Design the outside tab that lets a finger work the main switch of a household robot, which sits inside the rim and off to one side. Take the middle of the slot in the rim as datum. The rim is 2.5 mm thick and curved, with an outer radius of 135.8 mm; the slot is 11 mm wide and 4.6 mm high, open at the top until the lid closes it. The switch's knob, 3 x 3 mm, stands upright 13 mm to the left, seen from outside, and 11.3 mm inward from the rim's outer face at mid-travel. It ends 3.1 mm above the slot's floor and moves 3 mm sideways between detents. Dust should not find an open slot at either end. Yearly need: 100,000.

One ABS moulding joins the finger tab outside to the knob inside. It drops into the open slot from above, and the lid then keeps it there, so it needs no fastener.

The neck is 7.9 mm wide, which leaves the 3 mm of travel in an 11 mm slot. The tab outside is 14 mm wide, slot plus travel, so it spans the slot at both ends. It stands 5 mm out from its back face and narrows to 8 mm at the tip.

Behind the rim a straight bar runs 17 mm toward the knob. The rim curves in toward the bar's far end, so the bar sits 1.8 mm behind it at the slot to keep about 0.5 mm there.

The tab is 4 mm thick, and the arm to the knob 2.8 mm. A 3.1 x 3.2 mm hole takes the knob with little lost motion.

The part in FreeCAD (millimetres):

```python
"""Power slider. The tab at the rear rim; its arm reaches in to the slide switch.

x counts from the slot's middle at mid-travel, to the left seen from outside; y counts outward from the centre of the round rim, and z up from the slider's underside.
"""

import math
import FreeCAD as App
import Part
from FreeCAD import Vector

DRAFT = 1
RIB_DRAFT = 0.6
BODY_R = 135
UNDER = 17
SEAM = 62
RIM = 2.5
SEAM_R = BODY_R + (SEAM - UNDER) * math.tan(math.radians(DRAFT))
SLIDER_T = 4
SLIDER_NECK = 8
POWER_X = 13
POWER_Y = 124.5


def outline(corners, z):
    """A closed polygon at height z."""
    points = [Vector(x, y, z) for x, y in corners]
    return Part.makePolygon(points + [points[0]])


def inset(corners, d):
    """The counterclockwise polygon with each side moved inward by d."""
    points = [Vector(x, y, 0) for x, y in corners]
    moved = []
    for i, p in enumerate(points):
        before = (p - points[i - 1]).normalize()
        after = (points[(i + 1) % len(points)] - p).normalize()
        n1, n2 = Vector(-before.y, before.x, 0), Vector(-after.y, after.x, 0)
        q = p + (n1 + n2) * (d / (1 + n1.dot(n2)))
        moved.append((q.x, q.y))
    return moved


def prism(corners, z0, z1, draft=0):
    """The outline extruded from z0 to z1, narrowing by the draft on its way."""
    low = outline(corners, z0)
    if not draft:
        return Part.Face(low).extrude(Vector(0, 0, z1 - z0))
    high = outline(inset(corners, (z1 - z0) * math.tan(math.radians(draft))), z1)
    return Part.makeLoft([low, high], True, True)


neck, wall_in, wall_out = SLIDER_NECK / 2 - 0.05, SEAM_R - RIM - 1.8, SEAM_R + 0.3

slider = prism([(-7, wall_out), (-neck, wall_out), (-neck, wall_in), (-7.5, wall_in), (-7.5, wall_in - 1.5),
                (POWER_X + 4, wall_in - 1.5), (POWER_X + 4, wall_in), (neck, wall_in),
                (neck, wall_out), (7, wall_out), (7, wall_out + 2.4), (4, wall_out + 5),
                (-4, wall_out + 5), (-7, wall_out + 2.4)], 0, SLIDER_T, RIB_DRAFT)

arm = prism([(-neck, wall_in - 1), (POWER_X - 3.7, POWER_Y - 3.7),
             (POWER_X + 3.7, POWER_Y - 3.7), (POWER_X + 3.7, wall_in - 1)], 0, 2.8)
# the two upright edges at the arm's inner end
arm = arm.makeFillet(1, [e for e in arm.Edges if e.BoundBox.ZLength > 1 and e.CenterOfMass.y < POWER_Y])

pocket = Part.makeBox(3.1, 3.2, SLIDER_T, Vector(POWER_X - 3.1 / 2, POWER_Y - 3.2 / 2, 0))

result = slider.fuse(arm).removeSplitter().cut(pocket)
Part.show(result)
```
